Between the magnet and the counter plate of a disc brake there is an open gap all round, through which road dust would reach the linings. This part closes it.

- Both neighbours are 140 mm across and coaxial. The magnet's edge has a 0.5 mm chamfer, and the counter plate is 7.7 mm thick.
- The gap is 13.4 mm wide when the brake is new, and is reset up to 2 mm narrower as the linings wear.
- In the gap an armature 135 mm across moves 0.3 mm along the axis and must not be touched.
- Fitters take the part off by hand to measure the air gap, and put it back without tools.
- It must stay in place under vibration, next to a warm brake.
- 400 a year.

A part that comes off by hand and closes a gap of changing width wants to be elastic. EPDM stands the warmth and the weather.

The band is 18 mm long and overlaps both neighbours by a little over 2 mm. Its bore is 136 mm, so it is stretched by 3% and grips by itself. The wall is 2.2 mm.

On a warm brake a stretch of 1% would be too small. EPDM grows by about 0.15 mm per metre and kelvin more than steel, so at 85 °C, 65 K above the workshop, the 1% would be used up and the band would sit loose. Of the 3%, 2% is left at 85 °C.

Grip alone could let it creep sideways, so a waist 0.4 mm deep and 13 mm long drops into the gap between the two edges. On a fully worn brake the gap is 1.6 mm shorter than the waist, and the rubber has to give. That should be tried on a worn brake.

Four ribs run round the outside, each 1 mm high. The band is compression moulded on a mandrel in a ring of two halves, which draw off sideways past the ribs. The free band is then peeled from the mandrel.

The part in CadQuery (millimetres):

```python
"""Dust band."""

import cadquery as cq

REAR_Z = 53
BRAKE_R = 70
AIR_GAP, ARMATURE_T, DISC_T, LINING_T, COUNTER_T = 0.3, 6.1, 3, 2, 7.7
BUSH_L = AIR_GAP + ARMATURE_T + DISC_T + 2 * LINING_T
COUNTER_Z = REAR_Z - COUNTER_T
POLE_Z = COUNTER_Z - BUSH_L
DUST_Z, DUST_L, DUST_T, DUST_RIB = 29.5, 18, 2.2, 1
DUST_STRETCH, DUST_WAIST = 2, 0.4  # the waist drops in between magnet and counter plate
DUST_R = BRAKE_R - DUST_STRETCH  # the free band's bore: stretched by 3%, of which a warm brake leaves 2%
DUST_RIBS = ((0, 1.5), (4.5, 6), (7.5, 13), (16.5, 18))


def ring(inner, outer, z0, z1):
    return cq.Workplane("XY", origin=(0, 0, z0)).circle(outer).circle(inner).extrude(z1 - z0)


band = ring(DUST_R, DUST_R + DUST_T, 0, DUST_L)
band = band.union(
    ring(DUST_R - DUST_WAIST, DUST_R + DUST_T / 2, POLE_Z - DUST_Z + 0.2, COUNTER_Z - DUST_Z - 0.2)
)
for z0, z1 in DUST_RIBS:
    band = band.union(ring(DUST_R + DUST_T / 2, DUST_R + DUST_T + DUST_RIB, z0, z1))

result = band
```
